- Joins a ball valve's body to the vacuum line and backs one seat. All stations are measured from the ball's centre along the pipe.
- Line end: KF25 flange to ISO 2861, face at 55, outside 40, recess 26.2 x 2.5, back at 15°. The clamp needs a tube of at most 28 behind it.
- Body: joint face at 17, 46.5 across, bore 39. A 38 x 1.5 O-ring lies in the body's rebate, 43 across, and needs a seat to stretch on.
- Valve seat: back at 14.05, with a tail 24.5 across and 21.5 bore reaching 15.75. An O-ring 24 x 2.5 on the tail must be squeezed about 25% and push the seat inwards.
- Four M8 bolts on a 58 circle, 4.2 kN each, heads or nuts bearing at 25.
- Vacuum, or 0.6 MPa; baked at 100 °C.
- 10,000 a year.

Four ears round a stepped tube would waste most of a bar, so the cap is investment cast in 304, then turned from both ends and drilled.

The spigot is 38.9 mm across and reaches in to 14.2, so it centres in the body and carries the joint ring. A pocket 31.5 mm across has its floor at 15.9. That leaves 1.85 mm for the seat's 2.5 mm cord, a squeeze of 26%, and stops the seat 0.15 mm short of metal.

The ears are 7.5 mm thick and start at 17.5, half a millimetre behind the joint face, so the bolts load only the joint. At the ear's root, 17.4 mm wide, 4.2 kN acting 5.75 mm away gives about 150 MPa. The cast steel yields at 205.

The bore is 22.5 mm and the tube 26 mm, inside the clamp's limit. A 3 mm blend joins the boss to the plate.

The model, in CadQuery:

```python
"""End cap."""

import cadquery as cq
from math import cos, hypot, radians, sin, tan

FLANGE_D, FLANGE_RIM, FLANGE_TAPER = 40, 3, 15
RECESS_D, RECESS_DEPTH = 26.2, 2.5
FACE_Z = 55
EDGE = 0.3
CAST_EDGE = 0.6
BORE_D, TUBE_D = 22.5, 26
BOSS_D, BOSS_Z, BOSS_BLEND = 28.5, 38, 3
JOINT_D, JOINT_Z = 46.5, 17
EAR_Z, PLATE_Z = 17.5, 25
EAR_R, EAR_FLARE, EAR_BLEND = 7.3, 12, 3
BOLT_CIRCLE, BOLT_HOLE, BOLTS = 58, 9.5, 4
SPIGOT_Z, SPIGOT_PLAY = 14.2, 0.1  # carries the body's O-ring, and is in the bore before any ring is squeezed
POCKET_D, POCKET_Z = 31.5, 15.9  # squeezes the seat's O-ring 26%
CAVITY_D = 39
TAPER_Z = FACE_Z - FLANGE_RIM - (FLANGE_D - TUBE_D) / 2 * tan(radians(FLANGE_TAPER))
TUBE_Z = BOSS_Z + (BOSS_D - TUBE_D) / 2
SPIGOT_D = CAVITY_D - SPIGOT_PLAY


def circles(part, d, at):
    """The round edges of diameter d at one height."""
    return part.edges("%CIRCLE").filter(
        lambda e: abs(2 * e.radius() - d) < 0.01 and abs(e.Center().z - at) < 0.01
    )


def cap_plate():
    """The cap's cast faces: a plate with four ears, and the boss."""
    x, y = BOLT_CIRCLE / 2 + EAR_R * sin(radians(EAR_FLARE)), EAR_R * cos(radians(EAR_FLARE))
    root = y + x * tan(radians(EAR_FLARE))
    base = cq.Workplane("XY", origin=(0, 0, EAR_Z))
    ear = (
        base.moveTo(0, -root)
        .lineTo(x, -y)
        .threePointArc((BOLT_CIRCLE / 2 + EAR_R, 0), (x, y))
        .lineTo(0, root)
        .close()
        .extrude(PLATE_Z - EAR_Z)
    )
    plate = base.circle(JOINT_D / 2).extrude(PLATE_Z - EAR_Z)
    for i in range(BOLTS):
        plate = plate.union(ear.rotate((0, 0, 0), (0, 0, 1), i * 360 / BOLTS))
    plate = (
        plate.edges("|Z")
        .filter(lambda e: abs(hypot(e.Center().x, e.Center().y) - JOINT_D / 2) < 0.01)
        .fillet(EAR_BLEND)
    )
    plate = plate.faces("|Z").edges().fillet(CAST_EDGE)
    boss = cq.Workplane("XY", origin=(0, 0, PLATE_Z)).circle(BOSS_D / 2).extrude(BOSS_Z - PLATE_Z)
    return circles(plate.union(boss), BOSS_D, PLATE_Z).fillet(BOSS_BLEND)


spigot = (
    cq.Workplane("XZ")
    .polyline([(0, SPIGOT_Z), (SPIGOT_D / 2, SPIGOT_Z), (SPIGOT_D / 2, JOINT_Z), (JOINT_D / 2, JOINT_Z),
               (JOINT_D / 2, EAR_Z + 1), (0, EAR_Z + 1)])
    .close()
    .revolve(360, (0, 0, 0), (0, 1, 0))
)
flange = (
    cq.Workplane("XZ")
    .polyline([(0, BOSS_Z), (BOSS_D / 2, BOSS_Z), (TUBE_D / 2, TUBE_Z), (TUBE_D / 2, TAPER_Z),
               (FLANGE_D / 2, FACE_Z - FLANGE_RIM), (FLANGE_D / 2, FACE_Z), (0, FACE_Z)])
    .close()
    .revolve(360, (0, 0, 0), (0, 1, 0))
)

cap = (
    cap_plate()
    .union(spigot)
    .union(flange)
    .cut(cq.Workplane("XY").circle(POCKET_D / 2).extrude(POCKET_Z))
    .faces(">Z")
    .workplane()
    .cboreHole(BORE_D, RECESS_D, RECESS_DEPTH)
    .polarArray(BOLT_CIRCLE / 2, 0, 360, BOLTS)
    .hole(BOLT_HOLE)
)
edges = (
    circles(cap, SPIGOT_D, SPIGOT_Z).vals()
    + circles(cap, FLANGE_D, FACE_Z).vals()
    + circles(cap, BORE_D, FACE_Z - RECESS_DEPTH).vals()
    + circles(cap, BOLT_HOLE, EAR_Z).vals()
)

result = cap.newObject(edges).chamfer(EDGE)
```
